- Floor of a wheeled robot cart, under the robot's pedestal and its electrical boxes. 150 a year, indoors.
- Datum: pedestal axis, x forward, y left.
- Below: beams 76 mm wide at y ±419, from x −475 to 455; cross tubes 76 mm wide at x 57, −57 and −425, tops level. M6 threads at x −440, −190, 60 on each beam and at (±57, ±130).
- Pedestal foot, Ø194: four M8 screws on Ø174, on the axes; two Ø8 pins at (0, ±58). Peak torque 802 Nm.
- Rack, 500 × 370 mm, lying flat about (−335, 249): M5 at x −415, −135 and y 129, 369.
- Controller: M5 at x −195, −133 and y −372, −136.
- Mains box: M5 at x −330, −260 and y −224, −8.
- Earth screw, M5, at (−390, −70).
- Access from above only.

Everything is screwed down from above, and cross tubes block the underside, so the plate must hold the threads itself. I use 10 mm S235, laser-cut, then drilled, tapped and reamed in a jig. That offers M8 up to 1.25 diameters of thread.

The pedestal's torque goes through the two pins, not the screws: 802 Nm over 116 mm is 6.9 kN a pin. On 8 × 10 mm of plate that is 86 MPa. Their holes are reamed to 7.97 mm, so the pins press in and stay.

The plate runs from x −475, level with the beams' rear ends, to x 100, just past the front cross tube and the pedestal's foot. It is 880 mm wide and lands on both beams. Two of the M6 holes, at x −440 and −190 on the left, lie under the rack; they are countersunk so that the rack sits flat. The plate weighs about 40 kg, low down, which steadies the cart.

The model, in build123d:

```python
"""Deck."""

import math
from build123d import *

BEAM_Y = 419
CROSS_X = (57, -57, -425)
DECK_T, DECK_REAR, DECK_FRONT, DECK_Y = 10, -475, 100, 440
DECK_SCREW_X, CROSS_SCREW_Y = (-440, -190, 60), 130
SOLE_PCD = 174
SOLE_DOWELS = ((0, -58), (0, 58))
DOWEL_SEAT = 7.97
RACK_AT = (-335, 249)
TRAY_SCREWS = ((-80, -120), (-80, 120), (200, -120), (200, 120))
DECK_EARTH = (-390, -70)
CONTROLLER, CONTROLLER_AT = (92, 220, 186), (-164, -254)
MAINS_BOX, MAINS_BOX_AT = (100, 200, 238), (-295, -116)
CLEAR = {2.5: 2.9, 3: 3.4, 4: 4.5, 5: 5.5, 6: 6.6, 8: 9, 10: 11, 12: 13.5}
SUNK_HEAD = {3: 6.72, 4: 8.96, 5: 11.2, 6: 13.44, 8: 17.92}
CUT = Mode.SUBTRACT
X, Y, Z = Vector(1, 0, 0), Vector(0, 1, 0), Vector(0, 0, 1)


def polar(r, angle):
    return r * math.cos(math.radians(angle)), r * math.sin(math.radians(angle))


def circle_of(count, pcd, start=None):
    """Evenly spaced spots; without a start they straddle the axes."""
    return [polar(pcd / 2, (180 / count if start is None else start) + 360 * k / count) for k in range(count)]


def corners(w, h):
    return [(x * w / 2, y * h / 2) for x in (-1, 1) for y in (-1, 1)]


def facing(way, at):
    """The plane at that x, y or z which looks along way; spots on it are (y, z), (x, z) or (x, y)."""
    axis = "xyz".index(way[1])
    normal = (X, Y, Z)[axis] * (1 if way[0] == "+" else -1)
    plane = Plane((X, Y, Z)[axis] * at, x_dir=Y if axis == 0 else X, z_dir=normal)
    plane.hand = round(plane.y_dir.dot(Y if axis == 2 else Z))
    return plane


def places(plane, spots):
    return [plane.location * Pos(u, v * getattr(plane, "hand", 1)) for u, v in spots]


def outline(*points):
    """A closed outline; a third number rounds that corner."""
    with BuildSketch() as sketch:
        Polygon(*[p[:2] for p in points], align=None)
        for radius in {p[2] for p in points if len(p) > 2}:
            fillet([sketch.vertices().sort_by_distance((*p[:2], 0))[0] for p in points if p[2:] == (radius,)], radius)
    return sketch.sketch


def oblong(u0, u1, v0, v1, radius=None):
    return outline(*[(u, v, radius) if radius else (u, v) for u, v in ((u0, v0), (u1, v0), (u1, v1), (u0, v1))])


def pad(sketch, axis, start, end, mode=Mode.ADD):
    """Extrudes a sketch drawn in (y, z), (x, z) or (x, y) along that axis."""
    plane, way = {"x": (Plane.YZ, X), "y": (Plane.XZ, Y), "z": (Plane.XY, Z)}[axis]
    extrude((plane * sketch).moved(Pos(way * min(start, end))), amount=abs(end - start), dir=way, mode=mode)


def holes(plane, spots, d, depth):
    with Locations(*places(plane, spots)):
        Cylinder(d / 2, depth, align=(Align.CENTER, Align.CENTER, Align.MAX), mode=CUT)


def countersinks(plane, spots, m, depth):
    holes(plane, spots, CLEAR[m], depth)
    with Locations(*places(plane, spots)):
        Cone(CLEAR[m] / 2, SUNK_HEAD[m] / 2, (SUNK_HEAD[m] - CLEAR[m]) / 2, align=(Align.CENTER, Align.CENTER, Align.MAX), mode=CUT)


def box_feet(size, at=(0, 0)):
    return [(at[0] + x, at[1] + y) for x, y in corners(size[0] - 30, size[1] + 16)]


DECK_SCREWS = [(x, -BEAM_Y) for x in DECK_SCREW_X] + [(DECK_SCREW_X[2], BEAM_Y)] + [(x, s * CROSS_SCREW_Y) for x in CROSS_X[:2] for s in (-1, 1)]
DECK_SUNK_SCREWS = [(x, BEAM_Y) for x in DECK_SCREW_X[:2]]  # under the rack
RACK_SCREWS = [(RACK_AT[0] + x, RACK_AT[1] + y) for x, y in TRAY_SCREWS]

top = facing("+z", DECK_T)
with BuildPart() as deck:
    pad(oblong(DECK_REAR, DECK_FRONT, -DECK_Y, DECK_Y, 4), "z", 0, DECK_T)
    holes(top, DECK_SCREWS, CLEAR[6], DECK_T)
    countersinks(top, DECK_SUNK_SCREWS, 6, DECK_T)
    holes(top, circle_of(4, SOLE_PCD, 0), 8, DECK_T)
    holes(top, RACK_SCREWS + box_feet(CONTROLLER, CONTROLLER_AT) + box_feet(MAINS_BOX, MAINS_BOX_AT) + [DECK_EARTH], 5, DECK_T)
    holes(top, SOLE_DOWELS, DOWEL_SEAT, DECK_T)

result = deck.part
```
